- This piece closes the bottom of a 120 mm die while metal chips are pressed, then slides aside so that the briquette can drop, and shoves it out on its way back.
- Datum: die axis, and the wear plate that the piece slides on.
- The die's lower face is 160.1 mm above the wear plate. The tunnel is 146 mm wide.
- Load: 3150 kN straight down through the die's bore, some 200 times an hour. The beam under the wear plate should see no more than 100 MPa, averaged over this piece's base.
- A hydraulic cylinder moves it 220 mm to the left. The rod ends in an M36 x 2 stud 40 mm long, level with mid-height of the tunnel; its shoulder stands 130 mm left of the axis when the die is shut.
- Wet, abrasive chips of brass, aluminium and steel.
- 40 a year.

Two things size this block: 279 MPa on top and the stroke beside it.

It is 260 mm long, centred on the die. Drawn back 220 mm, its right end stands 90 mm left of the axis, 30 mm clear of the bore. It is 139.7 mm wide, a stock flat bar that leaves 3 mm a side in the tunnel. Over that base the load averages 3 150 000 / (260 x 139.7) = 87 MPa.

The height is 159.8 mm, so it passes under the die with 0.3 mm to spare and few chips escape.

O1 tool steel is sawn from bar, milled and tapped, then hardened on top against the chips and ground to height. The M36 thread is cut before hardening, 45 mm deep for the 40 mm stud. Even the drill point ends outside the loaded 120 mm circle, so the steel under the briquette is solid.

CAD program (OpenSCAD, mm):

```openscad
// Anvil.

$fn = 96;

T38 = 38.1;
T152 = 152.4;
PITCH = 2; // M36
BED_Z = 340;
HOUSING_TOP = 690;
TUNNEL_TOP = HOUSING_TOP - T152;
WEAR_T = T38 - 0.6;
WEAR_Z = BED_Z + WEAR_T;
ANVIL_L = 260;
ANVIL_W = 139.7;
ANVIL_H = TUNNEL_TOP - WEAR_Z - 0.3;
ROD_M = 36;
ROD_STUD = 40;
eps = 0.01;

// Tapped blind hole with a drill point, running along +X from the origin.
module tap(m, pitch, depth) {
    core = m - pitch;
    core_depth = depth + 3 * pitch;
    rotate([0, 90, 0])
        rotate_extrude()
            polygon([
                [0, -eps],
                [m / 2, -eps],
                [m / 2, depth],
                [core / 2, depth],
                [core / 2, core_depth],
                [0, core_depth + 0.3 * core]
            ]);
}

module anvil() {
    difference() {
        translate([-ANVIL_L / 2, -ANVIL_W / 2, 0])
            cube([ANVIL_L, ANVIL_W, ANVIL_H]);
        translate([-ANVIL_L / 2, 0, ANVIL_H / 2])
            tap(ROD_M, PITCH, ROD_STUD + 5);
    }
}

anvil();
```
